This is the fixed rear wall of a pipe robot's electronics bay, and it carries every connection that a user touches. Positions are from the robot's middle plane, left positive, and up from the deck's surface. A main switch (-30, 69) and a network socket (28, 69) have 20 mm threaded bodies, a fuse holder (-2, 69) has 12 mm, and a charging socket (-30, 42) has 8 mm; their threads are 8 to 12 mm long and take nuts 2.5 or 3 mm thick. The deck has a mortise 48 mm long between its round ends, 5.2 mm wide and 9.3 mm deep from the surface. A lift-off hood slides down over the side edges in grooves 5.5 mm wide, whose bottoms are 139 mm apart, and its top is 87 mm up. A computer of 8 W and other boards sit behind and need air. Twenty a year.

The wall must stand by itself when the hood is off, with plugs pushed and pulled on it. A 48 x 9 mm tenon glued in the deck gives it that footing, and its lower corners are chamfered 1 mm to start it in the mortise.

Plywood 5 mm thick suits the 5.5 mm grooves, and leaves enough of the shortest thread, 8 mm, for its 2.5 mm nut. The panel is 138.5 mm wide and 86.75 mm high, 0.25 mm short of the hood at each side and at the top. Its upper corners are cut off by 2 mm so that the hood finds its way on.

The four mounting holes are 0.2 mm over size. Thirteen slots of 4 x 24 mm let air through: nine low down, and four near the upper corners for warm air, some 12 cm² in all.

Everything is a plain outline through one thickness, so the laser cuts it in one go. It is then painted, with the tenon masked for the glue.

CAD program (CadQuery, mm):

```python
"""Cover rear. It lies flat: x points to the robot's left, y is up from the deck's surface, and the outer face is z = 0.
The heights in VENTS and in the places of switch, fuse, jack and network socket are from the ground, 74 mm below that surface; on_panel converts them."""

import cadquery as cq

DECK_T = 12
DECK_Z = 61
SHEET_T = 1
DECK_TOP = DECK_Z + DECK_T
FLOOR_Z = DECK_TOP + SHEET_T
COVER_W = 144
COVER_H = 95
PANEL_T = 5
PROUD = 3
GROOVE = 2.5
SLIDE_GAP = 0.25
LEAD_IN = 2
TENON_W = 48
TENON_L = 9
INNER_X = COVER_W / 2 - PANEL_T
PANEL_W = 2 * (INNER_X + GROOVE)
PANEL_H = COVER_H - PROUD - PANEL_T
SWITCH_AT, FUSE_AT, JACK_AT, SWITCH_D, BUSHING_D, JACK_D = (-30, 143), (-2, 143), (-30, 116), 20, 12, 8
NETWORK_AT = (28, 143)
VENT_W, VENT_L = 4, 24
VENTS = [(x, 94) for x in range(-40, 41, 10)] + [(s * x, 140) for x in (50, 60) for s in (-1, 1)]


def on_panel(at):
    return at[0], at[1] - FLOOR_Z


def end_panel():
    """An end panel without openings: its upper corners lead the hood on, and its tenon is glued in the deck."""
    tenon = (
        cq.Workplane("XY", origin=(0, -TENON_L, 0))
        .box(TENON_W, TENON_L, PANEL_T, centered=(True, False, False))
        .edges("|Z and <Y")
        .chamfer(1)
    )
    return (
        cq.Workplane("XY")
        .box(PANEL_W - 2 * SLIDE_GAP, PANEL_H - SLIDE_GAP, PANEL_T, centered=(True, False, False))
        .edges("|Z and >Y")
        .chamfer(LEAD_IN)
        .union(tenon)
    )


panel = end_panel().faces(">Z").workplane(origin=(0, 0, 0)).tag("face")
for at, d in ((SWITCH_AT, SWITCH_D), (NETWORK_AT, SWITCH_D), (FUSE_AT, BUSHING_D), (JACK_AT, JACK_D)):
    panel = panel.workplaneFromTagged("face").pushPoints([on_panel(at)]).hole(d + 0.2)
panel = (
    panel.workplaneFromTagged("face")
    .pushPoints([on_panel(at) for at in VENTS])
    .slot2D(VENT_L, VENT_W, 90)
    .cutThruAll()
)

result = panel
```
